A suction head is a hollow aluminium section, closed by a cap at each end. Both joints must hold a vacuum.

Datum: the centre of the end face.

- End face: 110 x 52 mm outside, with walls of 7 mm at sides and bottom and 9 at the top. A groove 8 high and 2.5 deep runs along the middle of each side. The chamber's corners are filled in for the screws, up to a slant: 6 mm wide and 9 high at the bottom, 6 and 7 at the top.
- Each cap is held by four M5 screws at ±48, ±19 and stands 1.7 mm off the body.
- Behind one cap an ejector is clamped by two M4 screws at ±31, 0. Its face is 76 x 26 mm, centred, and the vacuum surrounds it. Air at 0.5 MPa enters it through a 5 mm port in the centre and leaves through two of 12 mm at ±17, 0. These must not leak into the vacuum.
- The other cap is plain.
- Vacuum down to -85 kPa; traces of oil in the air.
- 400 a year, for both ends.

One shape serves both ends, so nobody can fit the wrong one. At the plain end the ejector's holes only face a blank cap inside the chamber, where they do no harm.

Sheet of 2 mm, pressed to 1.7, is squeezed by 15%. That is enough to follow sawn and milled faces without pushing the rubber out of the joint. NBR stands the oil.

The outline is the body's, 110 x 52 with 3 mm corners, but without the grooves. Under the ejector's face the rubber also has to part the ports from each other and from the vacuum. The centre hole is 6 mm, a little larger than its port so that it cannot cover it, and leaves 8 mm of rubber to each exhaust. From exhaust to ejector screw it is 5.75 mm, and from exhaust to the ejector's long edges, where the vacuum begins, 7 mm. The narrowest side wall is 4.5 mm, at the groove. The narrowest seal of all is 2.2 mm, between the lower M5 holes and the chamber; it lies right beside the screws, which press it hardest.

At 400 a year a laser cuts it from sheet, without a die to pay for.

The part in CadQuery (millimetres):

```python
"""Cap gasket. Seals the chamber's end, and parts the ejector's supply and exhausts from the vacuum.
Z = 0 is its face on the cap; the body's end face lies below, at -2 before the rubber is pressed."""

import cadquery as cq

CLEAR = {3: 3.4, 4: 4.5, 5: 5.5, 6: 6.6, 8: 9, 10: 11, 12: 13.5, 16: 17.5}

HEAD_W = 110
HEAD_H = 52
RUBBER_T = 2
PORT_AT = (48, 19)
EXHAUST_X = 17
EXHAUST_D = 12
SUPPLY_D = 5
EJECTOR_HOLES = [(-31, 0), (31, 0)]
VALVE_CAP_HOLES = [(x, y) for x in (-PORT_AT[0], PORT_AT[0]) for y in (-PORT_AT[1], PORT_AT[1])]
VALVE_CAP_PORTS = [(-EXHAUST_X, 0), (EXHAUST_X, 0)]

gasket = (
    cq.Workplane("XY")
    .workplane(offset=-RUBBER_T)
    .rect(HEAD_W, HEAD_H)
    .extrude(RUBBER_T)
    .edges("|Z")
    .fillet(3)
    .faces(">Z")
    .workplane(origin=(0, 0, 0))
    .tag("cap_face")
    .hole(SUPPLY_D + 1)
    .workplaneFromTagged("cap_face")
    .pushPoints(VALVE_CAP_HOLES)
    .hole(CLEAR[5])
    .workplaneFromTagged("cap_face")
    .pushPoints(EJECTOR_HOLES)
    .hole(CLEAR[4])
    .workplaneFromTagged("cap_face")
    .pushPoints(VALVE_CAP_PORTS)
    .hole(EXHAUST_D)
)

result = gasket
```
